Hands and grass must be kept off the belt pulley that drives each blade spindle of a mower. Sideways positions count from the machine's centre plane, heights from the deck. The 116 mm pulley turns about an axis at 236 mm, and its bolt's head reaches 61 mm up. Its rim reaches through an arch, 224 mm wide, in the side wall of an engine bed. The bed's top is 86 mm high and ends at 185 mm; its 4 mm foot, with a 5 mm bend, lies on the deck out to 218 mm. On top are three M5 threads at 162 mm, 105 mm apart, the middle one in line with the spindle. A deck tube 40 mm high begins at 296 mm. The cover comes off for every belt change. 1,000 a year.

One sheet can close the top, both ends and the outside, so the cover is a folded tray of 1.5 mm DC01, cut by laser and powder coated.

It lies on the bed from 150 mm outward and is held by three screws there, so nothing has to be reached below. At 260 mm wide it overlaps the arch by 18 mm at each end. The side flaps start just outside the bed's wall and stop 9 mm above the deck there, clear of the bed's foot and its bend. Along the whole flap, that gap would let a finger reach the drive: ISO 13857 asks for 80 mm behind a slot of this height, but the pulley's rim is 130 - 58 = 72 mm behind it, and the belt comes nearer still on its way to the arch. So from 220 mm outward, past the foot, both side flaps reach 5 mm lower and end 4 mm above the deck. Over the foot the slot is 9 - 4 = 5 mm high. That asks for 10 mm, and the arch that the belt runs through begins 18 mm behind it.

The outer flap's inside lies at 298 mm, 4 mm from the pulley's rim. It ends 1 mm above the deck tube, which closes the rest. Reliefs at the corners let the three flaps fold without tearing. The cut edges are broken by 0.3 mm, because people handle this part.

The part in CadQuery (millimetres):

```python
"""Belt cover."""

import cadquery as cq

SIDES = (-1, 1)  # left, right
EDGE_BREAK = 0.3  # on the cut edges that a hand meets, where the sheet is too large to tumble
TUBE = 40
DECK_TOP = 204
BED_T = 4
BED_TOP = 290
BED_HALF = 185
BED_FOOT = 218
BED_RADIUS = 5
COVER_T, COVER_IN, COVER_OUT, COVER_WIDTH, COVER_SCREW_Y, COVER_SCREW_PITCH = 1.5, 150, 299.5, 260, 162, 105
COVER_GAP = 4  # under the side flaps, too low for a finger

RELIEF = 3 * COVER_T
FLAP_Y = COVER_WIDTH / 2 - RELIEF
SIDE_BOTTOM = DECK_TOP + COVER_GAP - BED_TOP
END_BOTTOM = DECK_TOP + TUBE + 1 - BED_TOP
FOOT_TOP = DECK_TOP + BED_T + BED_RADIUS - BED_TOP


def block(length, width, bottom, top, bends, radius):
    """A box from x = 0 between two heights, with the selected edges rounded."""
    return (
        cq.Workplane("XY", origin=(0, 0, bottom))
        .box(length, width, top - bottom, centered=(False, True, False))
        .edges(bends)
        .fillet(radius)
    )


def tray(length, width, drop, end_drop, thickness):
    """A sheet under z = 0 with both sides and the +x end folded down, and reliefs at its corners."""
    relief = 3 * thickness
    bends = "|X and >Z"
    sides = block(length - relief, width, -drop, 0, bends, 2 * thickness).cut(
        block(length - relief, width - 2 * thickness, -drop, -thickness, bends, thickness)
    )
    bends = "|Y and >Z and >X"
    end = block(length, width - 2 * relief, -end_drop, 0, bends, 2 * thickness).cut(
        block(length - thickness, width - 2 * relief, -end_drop, -thickness, bends, thickness)
    )
    return sides.union(end)


def belt_cover_blank():
    """It lies on the bed at z = 0 and reaches outward along +x."""
    sheet = tray(COVER_OUT - COVER_IN, COVER_WIDTH, COVER_T - SIDE_BOTTOM, COVER_T - END_BOTTOM, COVER_T)
    bed = (
        cq.Workplane("XY", origin=(0, 0, -100))
        .pushPoints([(0, side * COVER_WIDTH) for side in SIDES])
        .box(BED_HALF + 1, 2 * (COVER_WIDTH - FLAP_Y), 110, centered=(False, True, False))
    )
    # clears the bed's foot and its bend
    foot = cq.Workplane("XY", origin=(0, 0, -100)).box(
        BED_FOOT + 2, 2 * COVER_WIDTH, FOOT_TOP + 100, centered=(False, True, False)
    )
    return (
        sheet.translate((COVER_IN, 0, COVER_T))
        .cut(bed)
        .cut(foot)
        .copyWorkplane(cq.Workplane("XY", origin=(0, 0, COVER_T)))
        .pushPoints([(COVER_SCREW_Y, k * COVER_SCREW_PITCH) for k in (-1, 0, 1)])
        .hole(6)
    )


def is_rim(edge):
    """Rims lie in one plane of the sheet's cut edges, corners across the sheet in two, bend lines in none."""
    box = edge.BoundingBox()
    spans = (
        (box.xmin, box.xmax, (COVER_IN, BED_HALF + 1, BED_FOOT + 2, COVER_OUT - RELIEF)),
        (box.ymin, box.ymax, (-FLAP_Y, FLAP_Y)),
        (box.zmin, box.zmax, (SIDE_BOTTOM, FOOT_TOP, END_BOTTOM)),
    )
    return sum(abs(low - cut) < 0.01 and abs(high - cut) < 0.01 for low, high, cuts in spans for cut in cuts) == 1


result = belt_cover_blank().edges().filter(is_rim).chamfer(EDGE_BREAK)
```
